Behind the jaws of a hand drill chuck, the gap between the steel body and the sleeve that the user turns needs a cover, which also guides the sleeve's rear end and lets masonry dust be blown out. Rearward from the closed jaw tips, the body has a 20 mm spigot from a 21 mm shoulder at 58.5 mm to the drill's seat at 72.4 mm, with a groove 18.8 mm across and 1.6 mm wide next to the shoulder; the sleeve, 40.3 mm inside and 42.3 mm outside, ends at 66.3 mm. Three jaws come back to 64.8 mm when open and leave only 12 mm of radius free at 58.5 mm; the cover is put on from behind, turns with the body at up to 3,000 rpm, carries no drilling torque, and is made 200,000 times a year.

No drilling torque passes through the cover, so PA6 will do, and at 200,000 a year one injection moulding can include its own snap. Ten fingers reach forward to the shoulder, and their barbs hook 0.45 mm deep into the groove. Unslit, the tube would have to stretch by 0.45 / 10 = 4.5 % to pass the spigot; a finger 1.17 mm thick and 9.4 mm long bends with about 1.5 × 1.17 × 0.45 / 9.4² = 0.9 %. A core from the rear forms the barbs' holding faces, so the mould needs no slides. A 39.9 mm lip enters the sleeve by 1.2 mm with 0.2 mm of play all round, and stops short of the open jaws. The 42.2 mm rim covers the sleeve's edge without standing proud. The rear face stops at 71.2 mm, so that the drill seats on steel. Three 3 mm holes let the dust out.

CAD program (build123d, mm):

```python
"""Rear cap."""

from math import radians, tan
from build123d import *

JAW_PLACES = (90, 210, 330)
SPIGOT_R = 10
CATCH_Z = 58.5
CATCH_W = 1.6
SLEEVE_R = 42.7 / 2
KNURL_DEPTH = 0.3
KNURL_R = SLEEVE_R - KNURL_DEPTH
BAND_R = KNURL_R + KNURL_DEPTH / 3  # the plain wall, from which the points are raised
SLEEVE_T = 1
CAP_R, CAP_Z, CAP_TOP_Z, CAP_FILLET = 21.1, 66.6, 71.2, 1
CAP_T, LIP_T, LIP_Z, LIP_PLAY = 1.6, 1.1, 65.1, 0.2
FINGERS, SLIT_W, BARB = 10, 1.5, 0.5
DUST_D, DUST_R = 3, 15.5
DRAFT = 1
PLAY = 0.1
SLEEVE_BORE_R = BAND_R - SLEEVE_T
FINGER_R, BARB_Z = SPIGOT_R + PLAY / 2, CATCH_Z + CATCH_W - 0.15
CAP_BORE = [(FINGER_R + 0.15, CAP_TOP_Z), (FINGER_R, BARB_Z), (FINGER_R - BARB, BARB_Z), (FINGER_R - BARB, BARB_Z - 0.5)]

lean, under, lip = tan(radians(DRAFT)) * (CAP_TOP_Z - CAP_Z), CAP_TOP_Z - CAP_T, SLEEVE_BORE_R - LIP_PLAY
with BuildPart() as cap:
    with BuildSketch(Plane.XZ) as section:
        Polygon((CAP_R, CAP_Z), (CAP_R - lean, CAP_TOP_Z), *CAP_BORE, (SPIGOT_R, CATCH_Z), (SPIGOT_R + LIP_T, CATCH_Z),
                (SPIGOT_R + LIP_T + 0.25, under), (lip - LIP_T - lean, under), (lip - LIP_T, LIP_Z), (lip - 0.3, LIP_Z),
                (lip, LIP_Z + 0.4), (lip, CAP_Z), align=None)
        fillet(section.vertices().group_by(Axis.Y)[-1].sort_by(Axis.X)[-1], CAP_FILLET)
        fillet(section.vertices().filter_by_position(Axis.Y, under, under), 0.4)
    revolve(axis=Axis.Z)
    with BuildSketch(Plane.XY.offset(under - 0.5)), PolarLocations(FINGER_R, FINGERS):  # slits between the snap fingers
        Rectangle(4 * LIP_T, SLIT_W)
    extrude(amount=-(under - CATCH_Z), taper=-DRAFT, mode=Mode.SUBTRACT)
    with Locations((0, 0, CAP_TOP_Z)), PolarLocations(DUST_R, 3, JAW_PLACES[0]):
        Hole(DUST_D / 2)

result = cap.part
```
